The stator housing of a small servo motor holds the wound core, leads its heat out and joins two 55 mm square end pieces 94 mm apart, under water jets; 5,000 are needed a year. From the middle of the front face, a steel core 50.08 mm across and 64.4 mm long starts at 14 mm and must stay tight to 150 °C under 2.8 N m, with a 2.5 mm pin on +X at 75 mm meeting its notch; the winding ahead of it is 48.6 mm across, and the end pieces' sealed spigots are 48.97 × 4 mm in front and 49.97 × 3.5 mm behind. The front piece brings M2.5 screws at (±23.7, ±13.6), a 2 mm dowel at (25.4, 9.3) and, on its rear face at (±22.3, ±22.3), 8.5 mm M5 heads to be reached from behind; the rear piece brings M3 screws at (±16.4, ±22.7) and a 2 mm dowel at (22.3, 22.3), and one side carries a 50 × 20 mm label.

The section is the same over most of the length, so I extrude it in 6063-T6, which also conducts heat well, and saw it to 94 mm. One chucking bores both diameters: 49 mm for the front spigot, then 50 mm from 14 mm on. The 0.5 mm step stops the core.

The core is 0.08 mm oversize. Aluminium outgrows steel by about 0.57 µm per kelvin on 50 mm, so the grip lasts to some 160 °C. The pin hole is 2.48 mm, a press fit that also keeps water out.

The four corners are milled back 10.2 mm over 40 mm of length, with a 5.5 mm inside radius. That leaves about 0.5 mm round an M5 head, and room for the screw and its key. Walls are 2.5 mm at the flats. A channel 25 mm wide and 0.8 mm deep, repeated on the opposite face, shelters the label, but leaves 1.7 mm of wall, as the reliefs do at their inner corners; the shrink stress there has to be tested.

CAD program (FreeCAD, mm):

```python
"""Housing. Stator housing. Origin: the middle of its front face."""

import math
import FreeCAD as App
import Part
from FreeCAD import Vector

SIDE, CORNER_R = 55, 4
HALF = SIDE / 2
FLANGE_L = 9
HOUSING_L = 94
LEAD_IN = 0.4
TAP_DRILL = {2.5: 2.05, 3: 2.5}
PITCH = {2.5: 0.45, 3: 0.5}
DRILL_POINT = 140
DOWEL_D = 2
DOWEL_DEPTH = 5
BOLT_CIRCLE = 63
BOLT_XY = BOLT_CIRCLE / 2 * math.cos(math.radians(45))
FLANGE_SCREW_XY = (23.7, 13.6)
FRONT_DOWEL_XY = (25.4, 9.3)
STATOR_D = 50
FRONT_BORE_D = 49
PIN_AT = 84
PIN_D = 2.5
PIN_L = 4
PIN_FIT = 0.02
RELIEF_L, RELIEF_AT, RELIEF_R = 40, 17.3, 5.5
CHANNEL_W, CHANNEL_DEPTH, CHANNEL_SLOPE = 25, 0.8, 1.2
REAR_SCREW_XY = (16.4, 22.7)
REAR_DOWEL_XY = (BOLT_XY, BOLT_XY)
HOUSING_THREAD_L = 7
STACK_AT = 23


def four(x, y):
    return [(x, y), (-x, y), (-x, -y), (x, -y)]


def slope(angle):
    return math.tan(math.radians(angle))


def outline(points):
    """A closed outline; a third number rounds that corner."""
    corners = [Vector(p[0], p[1], 0) for p in points]
    arcs, ends = [], []
    for i, p in enumerate(points):
        corner = corners[i]
        if len(p) > 2:
            r = p[2]
            u = (corners[i - 1] - corner).normalize()
            v = (corners[(i + 1) % len(corners)] - corner).normalize()
            half_angle = u.getAngle(v) / 2
            setback = r / math.tan(half_angle)
            start, end = corner + u * setback, corner + v * setback
            middle = corner + (u + v).normalize() * (r / math.sin(half_angle) - r)
            arcs.append(Part.Arc(start, middle, end).toShape())
            ends.append((start, end))
        else:
            arcs.append(None)
            ends.append((corner, corner))
    edges = []
    for i, arc in enumerate(arcs):
        if arc:
            edges.append(arc)
        edges.append(Part.LineSegment(ends[i][1], ends[(i + 1) % len(ends)][0]).toShape())
    return Part.Face(Part.Wire(edges))


def turned(points):
    """A round piece from its half section (r, z)."""
    profile = [Vector(r, 0, z) for r, z in points]
    face = Part.Face(Part.makePolygon(profile + profile[:1]))
    return face.revolve(Vector(0, 0, 0), Vector(0, 0, 1), 360)


def blind_depth(size, thread_l):
    """The full diameter of a tap drill runs 1.6 pitches past the thread."""
    return round(thread_l + 1.6 * PITCH[size], 1)


def tapped(size, thread_l):
    """A blind tapped hole from z = 0 down."""
    r, depth = TAP_DRILL[size] / 2, blind_depth(size, thread_l)
    return turned([(0, 0), (size / 2, 0), (size / 2, -thread_l), (r, -thread_l), (r, -depth), (0, -depth - r / slope(DRILL_POINT / 2))])


def drilled(d, depth):
    """A blind hole from z = 0 down, ending in the drill's point."""
    return turned([(0, 0), (d / 2, 0), (d / 2, -depth), (0, -depth - d / 2 / slope(DRILL_POINT / 2))])


def facing_front(x, y, z):
    return App.Placement(Vector(x, y, z), App.Rotation(Vector(1, 0, 0), 180))


def housing_profile():
    """The extrusion's outline, with a label channel in two faces."""
    w, floor = CHANNEL_W / 2, HALF - CHANNEL_DEPTH
    top = [(HALF, HALF, CORNER_R), (w, HALF, 1), (w - CHANNEL_SLOPE, floor, 1), (CHANNEL_SLOPE - w, floor, 1), (-w, HALF, 1), (-HALF, HALF, CORNER_R)]
    return top + [(-x, -y, r) for x, y, r in top]


def housing_bore():
    """(r, z) through the housing from its front: the stator stops on the step."""
    front, rear, step = FRONT_BORE_D / 2, STATOR_D / 2, STACK_AT - FLANGE_L
    return [(front + LEAD_IN, 0), (front, 2 * LEAD_IN), (front, step), (rear, step), (rear, HOUSING_L - 2 * LEAD_IN), (rear + LEAD_IN, HOUSING_L)]


housing = outline(housing_profile()).extrude(Vector(0, 0, HOUSING_L))
housing = housing.cut(turned([(0, 0), *housing_bore(), (0, HOUSING_L)]))

far = RELIEF_AT + SIDE
for sx, sy in four(1, 1):
    relief = outline([(sx * RELIEF_AT, sy * RELIEF_AT, RELIEF_R), (sx * far, sy * RELIEF_AT), (sx * far, sy * far), (sx * RELIEF_AT, sy * far)])
    housing = housing.cut(relief.extrude(Vector(0, 0, RELIEF_L)))

holes = []
for x, y in four(*FLANGE_SCREW_XY):
    holes.append(tapped(2.5, HOUSING_THREAD_L).transformed(facing_front(x, y, 0).toMatrix()))
for x, y in four(*REAR_SCREW_XY):
    holes.append(tapped(3, HOUSING_THREAD_L).translated(Vector(x, y, HOUSING_L)))
holes.append(drilled(DOWEL_D, DOWEL_DEPTH).transformed(facing_front(*FRONT_DOWEL_XY, 0).toMatrix()))
holes.append(drilled(DOWEL_D, DOWEL_DEPTH).translated(Vector(*REAR_DOWEL_XY, HOUSING_L)))
holes.append(Part.makeCylinder((PIN_D - PIN_FIT) / 2, PIN_L, Vector(HALF, 0, PIN_AT - FLANGE_L), Vector(-1, 0, 0)))
for hole in holes:
    housing = housing.cut(hole)

result = housing.removeSplitter()
Part.show(result)
```
